A gas-loaded oil cylinder helps a robot's shoulder to carry the arm. Its rod is only ever pulled.

- Piston: thread M24 × 2, 40 mm long, then a recess of 36 mm, 12 mm deep, toward the rod.
- Eye: thread M24 × 2, 34 mm deep, in a flat face.
- The rod's shoulders, one against the recess's floor and one against the eye, are 345 mm apart.
- Gland: seal, wiper and guide tapes for a 36 mm rod. The cylinder's bore is 56 mm.
- The oil stands between 175 and 231 bar, and the pull changes with each arm movement. Stroke 185 mm.
- A bellows covers the rod, but cement dust gets everywhere.

One per robot, 300 robots a year.

The pull comes from the ring between bore and rod: 1,445 mm² × 23.1 MPa = 33.4 kN at most, and 25.3 kN at least. The weakest section is the undercut behind each thread, 21 across, which sees 33.4 kN / 346 mm² = 96 MPa. That is modest, but it repeats with every sack, so the rod is 42CrMo4.

It is turned between chuck and centre, which keeps both threads true to the sliding surface. The threaded ends are 36 and 30 long, undercuts included. Both stay shorter than their holes, so the shoulders seat and not the thread ends. The undercuts are 4 long and let the threads run out before the shoulders.

The sliding part is hard-chromed and then ground to 35.94, as the chrome adds some 0.05 to the diameter. Dust that passes the bellows would soon score a bare steel rod, and then the seal.

CAD program (OpenSCAD, mm):

```openscad
// Piston rod.

$fn = 96;

RUN = 0.06;
ROD_D = 36;
ROD_LENGTH = 345;
ROD_THREAD = 24;
THREAD_START = -36;
THREAD_END = ROD_LENGTH + 30;
LEAD = 1.5;
GROOVE_D = 21;
GROOVE_WIDTH = 4;

rod_r = (ROD_D - RUN) / 2;
thread_r = ROD_THREAD / 2;
groove_r = GROOVE_D / 2;

rotate_extrude()
    polygon([
        [0, THREAD_START],
        // lower thread and its groove
        [thread_r - LEAD, THREAD_START],
        [thread_r, THREAD_START + LEAD],
        [thread_r, -GROOVE_WIDTH],
        [groove_r, -GROOVE_WIDTH],
        [groove_r, 0],
        // rod
        [rod_r - LEAD, 0],
        [rod_r, LEAD],
        [rod_r, ROD_LENGTH - LEAD],
        [rod_r - LEAD, ROD_LENGTH],
        // upper groove and thread
        [groove_r, ROD_LENGTH],
        [groove_r, ROD_LENGTH + GROOVE_WIDTH],
        [thread_r, ROD_LENGTH + GROOVE_WIDTH],
        [thread_r, THREAD_END - LEAD],
        [thread_r - LEAD, THREAD_END],
        [0, THREAD_END]
    ]);
```
